A robot's turning frame needs an end stop that still lets it cover a full circle, 1,500 a year. The stop hangs in a pocket in the frame, on a 12 mm cross screw. Measured down from that screw, the pocket's mouth is at 40 mm and is 27 mm wide by 55 mm along the swing; its roof is 21 mm above the screw. The fixed base has a lug whose top lies at 102 mm, with flanks sloping about 18°. Within 27 mm of the stop's axis, nothing else on the base comes closer than 135 mm below the screw. The drive can press on the stop with 14 kN. In a full-speed crash the stop must yield before either casting does, and be quick to change.

Swinging is what closes the circle: the lug pushes the pin aside until the pin lies against the pocket's mouth, about 19° over and flat on the lug's flank.

The pin is turned from 42CrMo4, cross-drilled and zinc plated. It reaches 120 mm below the screw, so it overlaps the lug by 18 mm. The lower 66 mm are 40 mm thick, which gives the lug a solid face. The neck above is 26 mm, to fit the 27 mm pocket, and it is the fuse. At the pocket's mouth it sees 14.1 kN × 71 mm / 1,726 mm³ = 580 MPa, below the yield of at least 750 MPa that this steel has when quenched and tempered. A crash folds it there, at an estimated 35 kN or more.

The 12.2 mm hole sits 14 mm below the top, so the end clears the roof as it swings. Pulling one screw releases the pin.

The model, in CadQuery:

```python
"""Stop pin, as it hangs: z runs up from its lower end, and the cross screw lies along X at z = 120."""

import cadquery as cq

EDGE = 0.5
STOP_PIN = [(40, 66), (26, 68)]
STOP_PIN_EYE = 120
PIVOT_SCREW = [(10, 16), (12, 70), (18, 8)]

(head_d, head_length), (shank_d, shank_length) = STOP_PIN

blank = (
    cq.Workplane("XY")
    .circle(head_d / 2)
    .extrude(head_length)
    .edges("%CIRCLE")
    .chamfer(EDGE)
    .faces(">Z")
    .workplane(origin=(0, 0, head_length))
    .circle(shank_d / 2)
    .extrude(shank_length)
    .faces(">Z")
    .edges()
    .chamfer(EDGE)
)

eye = (
    cq.Workplane("YZ", origin=(0, 0, STOP_PIN_EYE))
    .circle((PIVOT_SCREW[1][0] + 0.2) / 2)
    .extrude(shank_d / 2 + 1, both=True)
)

result = blank.cut(eye)
```
